Design the fixed half of the folding joint in a drone's rear arm. Measure x outward along the arm from the hinge pin, and y from the arm's axis toward the pin.

- Inboard: an aluminium tube with a 50 mm bore ends at x = -20. Two M4 screws pass its wall at x = -27, 18° either side of the side away from the pin.
- Pin: 6 mm, 55 mm long, at y = 33.
- The moving tongue is 33 mm wide, with 1.5 mm of friction ring on one side and 1.5 mm for a bush flange and play on the other. A 12.96 mm thrust sleeve slides in the fixed half and presses on the flange.
- A hand-turned sleeve with an M52 x 2 thread, from x = 21 to 40, pulls the arm's collar against your end face at x = 40.
- The arm stops at 121° of fold.
- A 16 mm bundle of cables and hose runs through, and must get out sideways as the arm folds.

Full thrust is 250 N at x = 468. Wet, with chemicals. 2,000 a year.

Thrust bends this joint with 250 x 0.468 = 117 N m, about 2.4 kN at the thread. The form is a tube with a lug along one side, so I start from a slice of 6061 extrusion of that section, turn the round ends and mill the slot.

A 49.8 mm spigot, 34 mm long, is bonded into the tube and tapped for the two M4 screws. Its two 23 mm windows, at x = -36, are carried over from the front arm's fork, where an antenna passes; the rear arm has none, so they serve nothing here and can be left out. The 42 mm bore passes the bundle. At the other end, 16 mm of M52 x 2 thread runs up to the end face, with a relief behind it.

The slot is 36 mm wide, for the tongue and what lies beside it. It is open at the outer end and cuts into the bore, so the bundle can leave as the arm folds. That leaves ears 9.4 mm thick; one is bored 13 mm for the thrust sleeve.

The back of the slot is milled as a ramp, on which the tongue lands at 121°. The stop needs no extra piece.

CAD program (build123d, mm):

```python
"""Rear hinge fork."""

from collections import namedtuple
from build123d import *

PIN_R = 392
HINGE_ROLL = 18  # front arms rise and rear arms sink as they fold, so that they pass each other
REAR_FOLD = 121
SIDES = (1, -1)
STUB_D, STUB_WALL, STUB_BORE, GLUE = 54, 2, 42, 0.1
FORK_SCREW_R = 365
ROD_R = 356
PIN_OFFSET = 33
PIN_D = 6
EAR_REACH, EAR_HALF, EAR_START, EAR_END, EAR_EDGE = 43, 27.4, -20, 16, 3
SLOT_HALF, SLOT_START, SLOT_FLOOR, SLOT_CORNER = 18, -14.5, 8, 4.5
HINGE_SPIGOT, ROD_WINDOW = -54, 23
LOCK_THREAD = 52
THREAD_START = 24
SPLIT = 40
KNUCKLE_R = 10
KNUCKLE_HALF = 16.5
THRUST_D = 13
PITCH = {3: 0.5, 4: 0.7, 5: 0.8, 6: 1, 8: 1.25}
Bore = namedtuple("Bore", "at along d depth tap tap_depth pitch", defaults=(0, 0, 0))
X, Y, Z = Vector(1, 0, 0), Vector(0, 1, 0), Vector(0, 0, 1)


def tapped(at, along, size, length, pitch=None):
    pitch = pitch or PITCH[size]
    return Bore(at, along, round(size - pitch, 1), length + 3 * pitch, size, length, pitch)


def rolled(station, radius, size, sides):
    """Tapped holes in a hinge half, one to each side of the given ways by the hinge's roll."""
    ways = [side.rotate(Axis.X, roll) for side in sides for roll in (HINGE_ROLL, -HINGE_ROLL)]
    return [tapped(X * station + way * radius, -way, size, 6) for way in ways]


FORK_TAPS = rolled(FORK_SCREW_R - PIN_R, STUB_D / 2 - STUB_WALL, 4, [-Y])
FORK_HALF_HOLES = [*[Bore((ROD_R - PIN_R, 0, s * (STUB_D / 2 - STUB_WALL)), Z * -s, ROD_WINDOW, 9) for s in SIDES], *FORK_TAPS]


def outline(points):
    """A face through (x, y) or (x, y, corner radius)."""
    if sum(a[0] * b[1] - b[0] * a[1] for a, b in zip(points, points[1:] + points[:1])) < 0:
        points = points[::-1]
    face = Face(Wire.make_polygon([p[:2] for p in points]))
    for x, y, radius in (p for p in points if len(p) == 3):
        face = face.fillet_2d(radius, [face.vertices().sort_by_distance((x, y, 0))[0]])
    return face


def block(x0, x1, y0, y1, z0, z1):
    return Solid.make_box(abs(x1 - x0), abs(y1 - y0), abs(z1 - z0), Plane((min(x0, x1), min(y0, y1), min(z0, z1))))


def turned(profile, axis=Axis.Z):
    """A body of revolution about Z or X through (diameter, station)."""
    plane = Plane.XZ if axis == Axis.Z else Plane.YX
    return Solid.revolve(plane * outline([(p[0] / 2, *p[1:]) for p in profile]), 360, axis)


def drill(holes):
    """Cuts drilled holes with their points, and threads at the major diameter."""
    for h in holes:
        mouth = [(h.tap, 0), (h.tap, h.tap_depth), (h.d, h.tap_depth)] if h.tap else [(h.d, 0)]
        add(Plane(h.at, z_dir=h.along) * turned([(0, 0), *mouth, (h.d, h.depth), (0, h.depth + 0.3 * h.d)]), mode=Mode.SUBTRACT)


STUB_SPIGOT = STUB_D - 2 * (STUB_WALL + GLUE)
FORK_INBOARD = [(STUB_SPIGOT - 2, HINGE_SPIGOT), (STUB_SPIGOT, HINGE_SPIGOT + 1), (STUB_SPIGOT, EAR_START), (104, EAR_START)]
FORK_OUTBOARD = [(LOCK_THREAD - 2.6, SPLIT), (LOCK_THREAD, SPLIT - 1.3), (LOCK_THREAD, EAR_END), (104, EAR_END)]
FORK_RELIEF = (LOCK_THREAD - 3, THREAD_START - 4, THREAD_START)


def keyhole_section(outside, bore, half):
    """A tube with a lug along one side, as both hinge halves are extruded."""
    with BuildSketch() as section:
        Circle(outside / 2)
        add(outline([(0, -half), (EAR_REACH, -half, EAR_EDGE if half > KNUCKLE_HALF else 0.5), (EAR_REACH, half, EAR_EDGE if half > KNUCKLE_HALF else 0.5), (0, half)]))
        Circle(bore / 2, mode=Mode.SUBTRACT)
    return section.face()


FORK_SLOT = [(SPLIT + 9, SLOT_HALF), (SLOT_START, SLOT_HALF, SLOT_CORNER), (SLOT_START, -SLOT_HALF, SLOT_CORNER), (SPLIT + 9, -SLOT_HALF)]
fold = REAR_FOLD

with BuildPart() as fork:
    extrude(Plane.YZ.offset(HINGE_SPIGOT) * keyhole_section(2 * EAR_HALF, STUB_BORE, EAR_HALF), SPLIT - HINGE_SPIGOT)
    add(turned([(0, HINGE_SPIGOT), *FORK_INBOARD, *FORK_OUTBOARD[::-1], (0, SPLIT)], Axis.X), mode=Mode.INTERSECT)
    root, start, end = FORK_RELIEF
    add(turned([(root, start), (60, start), (60, end), (root, end)], Axis.X), mode=Mode.SUBTRACT)
    extrude(Plane.XZ.offset(-SLOT_FLOOR) * outline(FORK_SLOT), -EAR_REACH, mode=Mode.SUBTRACT)
    add(Pos(0, PIN_OFFSET) * Rot(0, 0, fold) * block(0, 30, 0, KNUCKLE_R, -SLOT_HALF, SLOT_HALF), mode=Mode.SUBTRACT)
    with Locations((0, PIN_OFFSET, EAR_HALF)):
        CounterBoreHole(PIN_D / 2, THRUST_D / 2, EAR_HALF)
    drill(FORK_HALF_HOLES)

result = fork.part
```
